With this knob the owner of a robotic mower sets the cutting height by hand, in clicks of 5 mm; one full turn of the cam below would lift the deck by 50 mm. Heights count from the panel that it turns on. The cam's end is a D, 11 mm across and 9.6 over its flat, from −14 to −5 mm, with a hole for a 3.9 mm screw; a washer lies round its foot at −14. The panel's bore is at least 18.3 mm wide, with a 21.2 mm counterbore, 2.7 deep, for an 18 x 2 O-ring. A sprung 6 mm ball pushes up with 10 N at a radius of 25.3 mm. Two 5 mm posts, 7 mm high, stand at a radius of 17 mm, 315° apart, and must limit the turn to 288°. The ball stands within those 315°, 104° from one post, and must click at both ends of the turn. A hatch closes 25 mm above the panel. The cam pushes back with up to 0.08 N m. Rain can reach the knob; 30,000 a year.

Ball, O-ring and stops all rub or press on the knob, so it is moulded in acetal, which slides well without grease.

5 mm of height is a tenth of a turn. Ten V-notches in the rim's lower edge, 2.7 mm deep with 45° flanks, make the clicks. The ball holds with 10 × 25.3 = 0.25 N m, three times what the cam returns, and still turns easily by hand.

The stem is 18 mm across and squeezes the O-ring by a fifth in the counterbore. A D-socket takes the cam, and a screw in a deep well draws both together over a 2.5 mm floor. A nylon washer under the screw's head, 9 mm across and 0.8 thick, keeps rain out of its hole.

The head is 54 mm across and 14 high, with ten small grips round it. It is hollow underneath, with a 2.5 mm top, so that it cools evenly and clears the posts. One 3 mm rib in the hollow meets them: 315° less 13.6° at either end leaves the 288°. A shallow groove on top serves as the pointer.

CAD program (FreeCAD, mm):

```python
"""Height knob. The panel that it turns on lies at z = 222."""

import math
import FreeCAD as App
import Part
from FreeCAD import Vector

DRAFT = math.tan(math.radians(1.2))
RIB_DRAFT = math.tan(math.radians(0.6))
BIG_CLEAR = 4.5
CONSOLE_Z = 222
CAM_TOP = 205.5
KNOB_R = 27
KNOB_Z = (226, 240)
KNOB_STEM = 18
DETENTS = 10
KNOB_RIB = 3
NOTCH = 2.7

ORIGIN = Vector(0, 0, 0)
UP = Vector(0, 0, 1)


def outline(points):
    """The closed wire through the corners (radius, height), rounded where they have a radius."""
    stops, edges = [], []
    for a, b, c in zip(points[-1:] + points[:-1], points, points[1:] + points[:1]):
        at = Vector(b[0], 0, b[1])
        radius = b[2] if len(b) > 2 else 0
        if not radius:
            stops.append((at, None, at))
            continue
        back = (Vector(a[0], 0, a[1]) - at).normalize()
        ahead = (Vector(c[0], 0, c[1]) - at).normalize()
        half = back.getAngle(ahead) / 2
        reach = radius / math.tan(half)
        middle = at + (back + ahead).normalize() * (radius / math.sin(half) - radius)
        stops.append((at + back * reach, middle, at + ahead * reach))
    for (start, middle, end), following in zip(stops, stops[1:] + stops[:1]):
        if middle is not None:
            edges.append(Part.Arc(start, middle, end).toShape())
        edges.append(Part.LineSegment(end, following[0]).toShape())
    return Part.Wire(edges)


def turned(profile):
    """A profile (radius, height) turned about the z axis."""
    return Part.Face(outline(profile)).revolve(ORIGIN, UP, 360)


def oblong(u0, u1, v0, v1, z):
    return Part.makePolygon([Vector(u0, v0, z), Vector(u1, v0, z), Vector(u1, v1, z), Vector(u0, v1, z), Vector(u0, v0, z)])


def slab(u0, u1, v0, v1, start, end, taper):
    """The oblong at start, carried to end and drawn in by taper a millimetre."""
    by = taper * (end - start)
    return Part.makeLoft([oblong(u0, u1, v0, v1, start), oblong(u0 + by, u1 - by, v0 + by, v1 - by, end)], True, True)


def peg(x, y, d, start, end, taper=DRAFT):
    """A round peg or hole, d across at start; it narrows toward end."""
    length = end - start
    return Part.makeCone(d / 2, d / 2 - taper * length, length, Vector(x, y, start))


def d_shape(d, across_flat, start, end, taper):
    """A shaft or bore along z with a flat on its +x side."""
    return peg(0, 0, d, start, end, taper).common(slab(-d, across_flat - d / 2, -d, d, start, end, taper))


def polar(shape, count, start_angle=0):
    """Copies of the shape, evenly spaced about the z axis."""
    return [shape.rotated(ORIGIN, UP, start_angle + i * 360 / count) for i in range(count)]


KNOB_SEAT = CAM_TOP + 14.6


def knob_notch():
    low = KNOB_Z[0]
    x = KNOB_R - 6
    corners = [Vector(x, -NOTCH - 0.4, low - 0.4), Vector(x, NOTCH + 0.4, low - 0.4), Vector(x, 0, low + NOTCH)]
    return Part.Face(Part.makePolygon(corners + corners[:1])).extrude(Vector(7, 0, 0))


low, high = KNOB_Z
stem = KNOB_STEM / 2
knob = turned([(BIG_CLEAR / 2, CAM_TOP + 2.5), (stem - 0.5, CAM_TOP + 2.5), (stem - 0.1, CAM_TOP + 3), (stem, CONSOLE_Z + 0.3, 0.5), (stem + 2, CONSOLE_Z + 0.3), (stem + 2.2, high - 2.5, 1.2), (KNOB_R - 3.6, high - 2.5, 1), (KNOB_R - 3.4, low),
               (KNOB_R, low), (KNOB_R - 0.5, high, 2), (stem - 0.6, high), (stem - 0.8, CONSOLE_Z + 3.2, 1.2), (stem - 3, CONSOLE_Z + 3), (stem - 3.1, KNOB_SEAT, 1.2), (BIG_CLEAR / 2, KNOB_SEAT)])
rib = slab(stem + 1, KNOB_R - 3, -KNOB_RIB / 2, KNOB_RIB / 2, low, high - 2, -RIB_DRAFT)  # meets the two end stops
knob = knob.fuse(rib).removeSplitter()
knob = knob.multiFuse(polar(peg(KNOB_R - 0.9, 0, 4, low, high - 2), DETENTS)).removeSplitter()  # grip

knob = knob.cut(d_shape(11.2, 9.8, CAM_TOP, CAM_TOP + 12.1, RIB_DRAFT))
knob = knob.cut(Part.makeBox(KNOB_R - stem - 7, 1.2, 1.4, Vector(stem + 4, -0.6, high - 0.4)))
for notch in polar(knob_notch(), DETENTS, 90):
    knob = knob.cut(notch)

result = knob.removeSplitter()
Part.show(result)
```
